We need a push key for the front panel of a household stabiliser. It passes a finger's press to a switch on the board behind. The same key, turned half round, serves at the other side of the row, so we need 6,000 a year.

The datum is the switch's axis, at the panel's flat rear face. The opening reaches 6 mm above and below. Its right side is upright at 11.8 mm. Its left side slants from 13.8 mm at the top to 7.8 mm at the bottom. All sides narrow by 1° toward the front. The panel's front is 5.5 mm ahead of the datum, bowed sideways at R753 with its crown 27 mm to the left.

The switch has a head 3.8 mm square and 3 mm long, with its end 6.2 mm behind the panel. It travels 0.3 mm at 2.6 N and returns by itself. The panel must never hold it down. From 5.5 mm above the axis, another board lies 6.9 mm behind the panel.

With only 0.3 mm of travel, this key must neither bind in its opening nor rest on the switch. I mould it in flame-retardant ABS as a hollow cap with a stem.

The cap follows the slanted opening with 0.3 mm of play all round, and stands 0.3 mm proud of the bowed panel so that a finger feels it. Face and sides are 1.8 and 1.7 mm thick, so they cool evenly.

A flange reaches 1.2 mm past the opening above and below, so the key can't be pulled out. It lies 0.6 mm behind the panel. If it touched, a small error in height would keep the switch pressed.

The stem is 6.1 mm square and ends in a socket 2.5 mm deep, which leaves 0.5 mm of the switch's head free. Four small ribs in the socket stand 3.6 mm apart. The 3.8 mm head crushes them, which gives a firm grip without a close tolerance. The stem is cored above the socket, to keep its walls thin. They still meet the face 1.5 mm thick, over the usual 60% of its 1.8 mm, which is 1.1 mm. A shallow sink can show there, so the mould needs a fine matt texture on the face to hide it.

CAD program (build123d, mm):

```python
"""Side key. The origin lies 27 mm left of the brief's datum and 3 mm ahead of it; y points up and z forward. The bezel is the panel."""

import math
from build123d import *

BOW_R, BOW_ANGLE = 750, 9
BEZEL_H = 160
BEZEL_T = 3
DRAFT = 1
KEY_H = 12
KEY_PITCH = 31
KEY_SLANT = 3
KEY_WEB, KEY_PLAY, KEY_PROUD, KEY_WALL, KEY_EDGE_R = 1.2, 0.3, 0.3, 1.7, 0.4
KEY_SEAT = -3
KEY_FLANGE = 1.2
KEY_FLOAT = 0.6  # from flange to bezel, so that the bezel never holds a switch down
KEY_BACK = KEY_SEAT - KEY_FLOAT - KEY_FLANGE
KEY_SOCKET, KEY_SOCKET_PLAY, KEY_RIB, KEY_PRESS = 2.5, 0.1, 0.8, 0.2  # four ribs are crushed on the switch's head
KEY_FACE, KEY_STEM, KEY_STEM_CORE, KEY_ROOT_R = 1.8, 6.1, 3.3, 0.35
SWITCH_X = (-27, 0, 27)
LENS_X = 43.5
LENS_W = 7
DISPLAY_SEAT = -16.5
TACT_W = 12
TACT_H = 7.3
TACT_HEAD = 3.8
ON = (Align.CENTER, Align.CENTER, Align.MIN)


def bow(proud):
    """All that lies behind a face so far in front of the R750 bow, which runs 3 mm behind the panel's front."""
    with BuildPart() as behind:
        with BuildSketch(Plane.XZ):
            with BuildLine():
                arc = CenterArc((0, -BOW_R), BOW_R + proud, 90 - BOW_ANGLE, 2 * BOW_ANGLE)
                Polyline(arc @ 1, ((arc @ 1).X, -40), ((arc @ 0).X, -40), arc @ 0)
            make_face()
        extrude(amount=2 * BEZEL_H, both=True)
    return behind.part


def key_outline(field, inset=0):
    """The opening of the middle key, the right key or the right lens, about the middle of the row."""
    high, gap = KEY_H / 2 - inset, (KEY_WEB / 2 + inset) * math.hypot(1, 2 * KEY_SLANT / KEY_H)
    lean = KEY_SLANT * high / (KEY_H / 2)
    (x0, lean0), (x1, lean1) = {
        "middle": ((gap - KEY_PITCH / 2, lean), (KEY_PITCH / 2 - gap, lean)),
        "side": ((KEY_PITCH / 2 + gap, lean), (LENS_X - LENS_W / 2 - KEY_WEB - inset, 0)),
        "lens": ((LENS_X - LENS_W / 2 + inset, 0), (LENS_X + LENS_W / 2 - inset, 0)),
    }[field]
    return Face(Wire.make_polygon([(x0 + lean0, -high), (x1 + lean1, -high), (x1 - lean1, high), (x0 - lean0, high)]))


field = "side"
x = SWITCH_X[2]

head = DISPLAY_SEAT + TACT_H
mouth, back = head - KEY_SOCKET, KEY_BACK
with BuildPart() as rib:
    Cylinder(KEY_RIB / 2, KEY_SOCKET, align=ON)
    chamfer(rib.edges().sort_by(Axis.Z)[0], 0.3)
with BuildPart() as cap:
    with BuildSketch(Plane.XY.offset(KEY_SEAT)):
        add(key_outline(field, KEY_PLAY))
    extrude(amount=BEZEL_T + 1 - KEY_SEAT, taper=DRAFT)
    add(bow(BEZEL_T + KEY_PROUD), mode=Mode.INTERSECT)
    fillet(cap.edges().filter_by_position(Axis.Z, KEY_SEAT + 1, 2 * BEZEL_T), KEY_EDGE_R)
    extrude(cap.faces().sort_by(Axis.Z)[0], KEY_SEAT - back)
    with Locations((x, 0, back)):
        Box(TACT_W, KEY_H + 2 * KEY_FLANGE, KEY_FLANGE, align=ON)
    with BuildSketch(Plane((x, 0, back))) as stem:
        RectangleRounded(KEY_STEM, KEY_STEM, 1)
    extrude(amount=back - mouth, dir=(0, 0, -1), taper=DRAFT / 2)
    with BuildPart(mode=Mode.SUBTRACT) as hollow:
        with BuildSketch(Plane.XY.offset(back)):
            add(key_outline(field, KEY_PLAY + KEY_WALL))
        extrude(amount=BEZEL_T - back, taper=DRAFT)
        extrude(stem.sketch, BEZEL_T - back, taper=-DRAFT / 2, mode=Mode.SUBTRACT)
        with BuildSketch(Plane((x, 0, head))):
            Rectangle(KEY_STEM_CORE, KEY_STEM_CORE)
        extrude(amount=BEZEL_T - head, taper=DRAFT / 2)
        add(bow(BEZEL_T + KEY_PROUD - KEY_FACE), mode=Mode.INTERSECT)
        fillet(hollow.edges().filter_by_position(Axis.Z, back + 0.1, BEZEL_T), KEY_ROOT_R)
    with Locations((x, 0, mouth)):
        Box(TACT_HEAD + KEY_SOCKET_PLAY, TACT_HEAD + KEY_SOCKET_PLAY, KEY_SOCKET, align=ON, mode=Mode.SUBTRACT)
        with PolarLocations((TACT_HEAD - KEY_PRESS + KEY_RIB) / 2, 4):
            add(rib.part)

result = cap.part
```
